Two circuit boards sit in a room in a robot's iron frame, behind a flat steel cover 3 mm thick. The joint between cover and frame needs a seal.

- Frame: a milled land of 290 × 162 mm round an opening of 236 × 112 mm with 12 mm corners
- Cover: 284 × 156 mm, corners of 10 mm
- Twelve M6 screws, from the centre: x 0, ±65.5 and ±131 at y ±67, and x ±131 at y 0
- Each screw passes a steel spacer, 12 mm across and 2 mm high, which sets the gap
- Oil mist and washing, IP67
- The cover comes off for service, and its thin sheet must not bow between screws
- 400 a year

The spacers fix the gap at 2 mm, so the seal has to fill it softly. Solid rubber would push a 3 mm sheet outward between screws 65 mm apart. Closed-cell foam of 3 mm, squeezed by a third, follows the sheet with little force and takes up hardly any water. It has to be foam of nitrile rubber, because the common EPDM foam swells in oil mist.

The outline follows the cover, and the window matches the frame's opening. That leaves a band 22 to 24 mm wide.

The holes are 12.5 mm, so the foam drops over the spacers and isn't pinched under them. At least 4.75 mm of unbroken foam remains between each hole and the window, and that strip is the seal.

A steel-rule die cuts outline, window and holes in one stroke.

CAD program (CadQuery, mm):

```python
"""Board cover gasket."""

import cadquery as cq

FOAM_SHEET = 3
PLATE_CORNER = 10
BOX_WINDOW = (236, 112)
BOX_COVER = (284, 156)

BOX_SCREWS = [(i * (BOX_COVER[0] - 22) / 4, j * (BOX_COVER[1] - 22) / 2) for i in range(-2, 3) for j in range(-1, 2) if j or abs(i) == 2]
FOAM_HOLE = 12.5  # round each spacer

window = cq.Workplane("XY").rect(*BOX_WINDOW).extrude(FOAM_SHEET).edges("|Z").fillet(PLATE_CORNER)

gasket = (
    cq.Workplane("XY")
    .rect(*BOX_COVER)
    .extrude(FOAM_SHEET)
    .edges("|Z")
    .fillet(PLATE_CORNER)
    .cut(window)
    .faces(">Z")
    .workplane(origin=(0, 0, FOAM_SHEET))
    .pushPoints(BOX_SCREWS)
    .hole(FOAM_HOLE)
)

result = gasket
```
